- Joins a side beam, a crossbeam and a folding rotor arm's hinge on a spraying drone. Used front right and, turned over, rear right: 1,000 a year.
- Datum: where the beams' centre lines cross; x outboard, y forward, z up.
- Both beams have bores 25.4 wide × 44.45 high. The side beam starts at y = −38, with screw holes at y = −51 and −87. The crossbeam starts at x = −56, with holes at x = −67 and −111. M6 screws enter from above and below.
- Two M5 screws cross the side beam at y = −69, z = ±11.
- Hinge: flat underside at z = 12, 72 wide, 58 long, its outer face centred on (53, 12) and facing 45° between x and y. Four M8 bolts lie 20 and 49 behind that face, 27.5 either side; two 8 mm dowels lie 34.5 behind it, also 27.5 either side.
- An antenna post with an M16 thread stands at (−29, −18), z = 12.
- Load: 690 N, 832 mm beyond the hinge's face; along +z at the front, along −z where the piece is turned over.
- Wet, chemicals.

The arm tries to tear the hinge off the corner. About the hinge's rear edge, 690 N × 890 mm puts some 7.7 kN on each outer M8 bolt. So the piece is milled in one from 6061-T6 and stays solid under the hinge, 34 mm deep, with M8 threads 15.5 mm long. A weldment would lose strength beside the joint and warp the hinge seat.

Two spigots, 25.2 × 44.25 mm, leave 0.1 mm a side for adhesive. They reach 58 mm into the side beam and 64 mm into the crossbeam. M6 threads from both faces meet a 5 mm through hole.

The dowel holes are 0.03 mm under 8 mm, so the dowels stay in the corner and take the shear. Below the hinge's outer end an 8 mm land runs into a 45° bevel, which removes metal where the bending moment is carried further in. The M16 hole runs right through. The corner is anodised.

CAD program (CadQuery, mm):

```python
"""Right corner, drawn where the front right one stands: the brief's datum lies at (-211, -244, 545), outboard is -x and forward is -y."""

import math
import cadquery as cq

MID_Y, MID_Z = 34, 545
BEAM_X, BEAM_HALF = 211, 240
CROSS_Y, CROSS_HALF = -244, 155
SPIGOT_W, SPIGOT_H, SPIGOT_GAP = 25.2, 44.25, 5
CROSS_SCREWS = (100, 144)  # the spigots reach 58 into the side beam and 64 into the crossbeam, and are bonded as well as screwed
LEG_Y = -175
SOCKET_PITCH = 36
JOINT_X, JOINT_Y, ARM_RISE, ARM_ANGLE = 264, -256, 45, 45
HINGE_W = 72
HINGE_H = 66
BASE_L = 58
BASE_BOLTS = [(x, y) for x in (-20, -49) for y in (-27.5, 27.5)]
BASE_DOWELS = [(-34.5, y) for y in (-27.5, 27.5)]
DOWEL_D = 8
CORNER_TOP, CORNER_BOTTOM = MID_Z + ARM_RISE - HINGE_H / 2, MID_Z - SPIGOT_H / 2
GUSSET_X, GUSSET_LAND = -2, 8
POST_AT = (182, -226)
GUIDE_SCREWS = 11
UP = (0, 0, 1)
CLEAR = {3: 3.4, 4: 4.5, 5: 5.5, 6: 6.6, 8: 9, 10: 10.5, 16: 16.5}
PITCH = {3: 0.5, 4: 0.7, 5: 0.8, 6: 1, 8: 1.25, 10: 1.5, 16: 2, 24: 3}


def polar(r, angle):
    return r * math.cos(math.radians(angle)), r * math.sin(math.radians(angle))


def level(z):
    return cq.Workplane("XY", origin=(0, 0, z))


def tap(d, face, depth):
    """Blind thread from the face, depth signed along the normal, with the run-out and point of the tap drill."""
    way, core = math.copysign(1, depth), (d - PITCH[d]) / 2
    floor = face + depth + way * 2.5 * PITCH[d]
    return (
        cq.Workplane("XZ")
        .polyline([(0, face), (d / 2, face), (d / 2, face + depth), (core, face + depth), (core, floor), (0, floor + way * 0.6 * core)])
        .close()
        .revolve(360, (0, 0, 0), (0, 1, 0))
    )


JOINT = cq.Plane(origin=(JOINT_X, JOINT_Y, MID_Z + ARM_RISE), xDir=(*polar(1, -ARM_ANGLE), 0), normal=UP)  # the front left one
SPIGOT_SCREWS = [(BEAM_X, LEG_Y + way * SOCKET_PITCH / 2) for way in (-1, 1)]
GUIDE_HOLES = [(LEG_Y, MID_Z + way * GUIDE_SCREWS) for way in (-1, 1)]


def in_joint(x, y):
    return JOINT.toWorldCoords((x, y, 0)).toTuple()[:2]


GUSSET = cq.Plane(
    origin=JOINT.toWorldCoords((GUSSET_X, 0, -HINGE_H / 2 - GUSSET_LAND)),
    xDir=JOINT.yDir,
    normal=JOINT.xDir - JOINT.zDir,
)


def make_left_corner():
    """Joins side beam, crossbeam and hinge base; drawn where the front left one stands."""
    half, top = SPIGOT_W / 2, MID_Z + SPIGOT_H / 2
    side_end, cross_end, side_root, cross_root = LEG_Y + 27, CROSS_SCREWS[0] - 9, MID_Y - BEAM_HALF, CROSS_HALF
    side_neck, cross_neck = side_root - SPIGOT_GAP, cross_root + SPIGOT_GAP

    # corners (x, y, radius)
    corners = [
        (cross_end, CROSS_Y - half, 3),
        (212, CROSS_Y - half, 9),
        (*in_joint(-20, -HINGE_W / 2 - 2), 9),
        (*in_joint(GUSSET_X, -HINGE_W / 2), 6),
        (*in_joint(GUSSET_X, HINGE_W / 2), 6),
        (*in_joint(-BASE_L, HINGE_W / 2), 6),
        (BEAM_X + half + 13, side_neck + 10, 3),
        (BEAM_X + half + 13, side_neck, 5),
        (BEAM_X + half, side_neck, 5),
        (BEAM_X + half, side_end, 3),
        (BEAM_X - half, side_end, 3),
        (BEAM_X - half, side_neck, 5),
        (cross_neck, side_neck, 8),
        (cross_neck, CROSS_Y + half, 5),
        (cross_end, CROSS_Y + half, 3),
    ]
    corner = level(CORNER_BOTTOM).polyline([(x, y) for x, y, r in corners]).close().extrude(CORNER_TOP - CORNER_BOTTOM)
    for x, y, r in corners:
        corner = corner.edges(cq.selectors.NearestToPointSelector((x, y, (CORNER_BOTTOM + CORNER_TOP) / 2))).fillet(r)

    side_spigot = (
        cq.Workplane("XY", origin=(BEAM_X - half, side_root + 2, CORNER_TOP))
        .box(SPIGOT_W, side_end - side_root - 2, top - CORNER_TOP, centered=False)
        .edges("|Z")
        .fillet(3)
    )
    cross_spigot = (
        cq.Workplane("XY", origin=(cross_end, CROSS_Y - half, CORNER_TOP))
        .box(cross_root - cross_end, SPIGOT_W, top - CORNER_TOP, centered=False)
        .edges("|Z")
        .fillet(3)
    )
    gusset = cq.Workplane(GUSSET).rect(120, 120).extrude(40)
    corner = corner.union(side_spigot).union(cross_spigot).cut(gusset)

    screws = SPIGOT_SCREWS + [(x, CROSS_Y) for x in CROSS_SCREWS]
    corner = (
        corner.copyWorkplane(level(top))
        .pushPoints(screws)
        .cboreHole(5, 6, 15)
        .copyWorkplane(level(CORNER_BOTTOM))
        .pushPoints(screws)
        .circle(6 / 2)
        .cutBlind(15)
        .copyWorkplane(cq.Workplane("YZ", origin=(BEAM_X - half, 0, 0)))
        .pushPoints(GUIDE_HOLES)
        .circle(CLEAR[5] / 2)
        .cutBlind(SPIGOT_W)
        .copyWorkplane(level(CORNER_TOP))
        .pushPoints([in_joint(*spot) for spot in BASE_DOWELS])
        .hole(DOWEL_D - 0.03)
        .copyWorkplane(level(CORNER_TOP))
        .pushPoints([POST_AT])
        .hole(16)
    )

    thread = tap(8, CORNER_TOP, -15.5)
    for spot in BASE_BOLTS:
        corner = corner.cut(thread.translate((*in_joint(*spot), 0)))
    return corner


result = make_left_corner().mirror("YZ")
```
